- Covers the upper part of a spinning round blade that shaves meat; the lowest 25 mm or more must stay free to cut.
- Datum: the middle of the blade's front face; y forward along its axis, z up the blade. In the machine, y points 15° above horizontal.
- Blade: 140 mm across; its screw head is 20 mm wide and stands 3 mm forward.
- Carrier behind: 143 mm wide outside, reaching up to z = 88. Each side has an M4 thread at y -23, z 66, and a 5 mm pin at y -23, z 4 that stands out 4 mm.
- Arm below, wider than the guard: its top front edge lies at y -25.7, z -26.2, and comes forward to y -18.9 when the blade is set back for the thinnest slice.
- The guard must stay behind a vertical line through the cutting edge, or it rubs on the meat.
- Daily removal by hand; fat and washing.
- 200 a year.

Daily washing and blows from careless hands suit 1.5 mm stainless 304, laser-cut and folded, with the corner seams welded so that fat finds no gaps.

The front starts at z = -42, which leaves 28 mm of blade free. There it stands 2.5 mm off the blade. It then leans away from the blade and clears the screw head, yet in the machine it falls back 10° from the vertical, so the meat touches the edge first. Above z = 75 it folds back over the carrier.

At 147 mm outside, the cheeks leave 0.5 mm on each side of the carrier. Cut away at the lower back, they pass the arm's edge with 1.6 mm to spare at the thinnest slice. Each has two bayonet slots, 4.5 mm wide for the screw and 5.5 mm for the pin. The guard lifts 6 mm, then comes off forward and down, so its own weight keeps it seated. Hand screws only have to be loosened.

The model, in OpenSCAD:

```openscad
// Guard.

$fn = 96;

SEAM = 0.1;  // half the gap of a corner that is welded
eps = 0.01;

BACK_PLATE_W = 143;
GUARD_T = 1.5;
GUARD_W = BACK_PLATE_W + 4;
GUARD_GAP = 2.5;  // to the blade's face; the slots' play and the sheets' scatter take 1.2 of it
GUARD = [[GUARD_GAP + GUARD_T, -42], [14.2, 75], [-20, 101], [-34, 98]];  // the front's section, from below; it stays behind the cutting edge, and falls back 10 degrees
GUARD_SCREW_AT = [-23, 66];
GUARD_PIN_AT = [-23, 4];

function polar(radius, degrees) = radius * [cos(degrees), sin(degrees)];
function xy(p) = [p[0], p[1]];
function unit(v) = v / norm(v);
function left(a, b) = let (u = unit(b - a)) [-u[1], u[0]];
function heading(a, b) = atan2(b[1] - a[1], b[0] - a[0]);
function turn(a, p, b) = let (u = p - a, v = b - p) atan2(cross(u, v), u * v);

// The arc of radius r in the corner p, moved inward by t
function fillet(a, p, b, r, t = 0) =
    r == 0 ? [p] :
    let (
        angle = turn(a, p, b),
        side = sign(angle) * left(a, p),
        middle = p - unit(p - a) * r * tan(abs(angle) / 2) + side * r,
        from = atan2(-side[1], -side[0]),
        n = ceil(abs(angle) / 360 * $fn)
    )
    [for (k = [0:n]) middle + polar(r - t, from + angle * k / n)];

GUARD_WAY = [polar(6, 70), polar(22, -28)];  // its weight seats the guard: it is lifted so far, and then comes off forward and down

BEND_R = 2 * GUARD_T;  // outside of a bend
FRONT_TURN = turn(GUARD[0], GUARD[1], GUARD[2]);
FRONT_H = norm(GUARD[1] - GUARD[0]) - BEND_R * tan(FRONT_TURN / 2);  // up to the first bend
FRONT_LEAN = heading(GUARD[0], GUARD[1]) - 90;

cheek = concat(
    [for (p = GUARD) [p[0], p[1], 0]],
    [[-41, 88, 3], [-38, 2, 8], [-14, -30, 6], [-6, -42, 4]]
);

function skin(path, t) =
    let (n = len(path))
    [
        path[0] + t * left(path[0], path[1]),
        for (i = [1:n - 2]) each fillet(path[i - 1], path[i], path[i + 1], BEND_R, t),
        path[n - 1] + t * left(path[n - 2], path[n - 1])
    ];

// Section of a bent sheet, with its thickness to the left of the path
module sheet(path) {
    inside = skin(path, GUARD_T);
    polygon(concat(skin(path, 0), [for (i = [len(inside) - 1:-1:0]) inside[i]]));
}

module on_x() {
    rotate([90, 0, 90]) children();
}

// The front panel, with the bends to the cheeks
module front() {
    x = GUARD_W / 2;
    y = -BEND_R - eps;
    linear_extrude(FRONT_H)
        sheet([[x, y], [x, 0], [-x, 0], [-x, y]]);
}

// The panels over the front, narrower at the bend from it
module top() {
    difference() {
        on_x()
            linear_extrude(GUARD_W - 2 * (GUARD_T + SEAM), center = true)
                rotate(-FRONT_LEAN)
                    translate(-GUARD[0])
                        sheet(GUARD);
        for (side = [0, 1])
            mirror([side, 0, 0])
                translate([GUARD_W / 2 - BEND_R, -BEND_R, FRONT_H])
                    rotate([FRONT_TURN, 0, 0])
                        translate([0, -150, -150])
                            cube([10, 300, 150]);
    }
}

module slot(start, end, width) {
    hull()
        for (p = [start, end])
            translate(p) circle(d = width);
}

module cheek_panel() {
    n = len(cheek);
    difference() {
        polygon([
            for (i = [0:n - 1])
                each fillet(xy(cheek[(i + n - 1) % n]), xy(cheek[i]), xy(cheek[(i + 1) % n]), cheek[i][2])
        ]);

        // setbacks: a bend at the front, seams at the other panels
        for (i = [0:2]) {
            setback = i == 0 ? BEND_R : GUARD_T + SEAM;
            translate(GUARD[i])
                rotate(heading(GUARD[i], GUARD[i + 1]))
                    translate([-3 * setback, -1])
                        square([norm(GUARD[i + 1] - GUARD[i]) + 6 * setback, setback + 1]);
        }

        // bayonet slots
        for (s = [[GUARD_SCREW_AT, 4.5], [GUARD_PIN_AT, 5.5]]) {
            seat = s[0];
            elbow = seat - GUARD_WAY[0];
            slot(seat, elbow, s[1]);
            slot(elbow, elbow - GUARD_WAY[1], s[1]);
        }
    }
}

module guard() {
    translate([0, GUARD[0][0], GUARD[0][1]])
        rotate([FRONT_LEAN, 0, 0]) {
            front();
            top();
        }
    for (x = [-GUARD_W / 2, GUARD_W / 2 - GUARD_T])
        translate([x, 0, 0])
            on_x() linear_extrude(GUARD_T) cheek_panel();
}

guard();
```
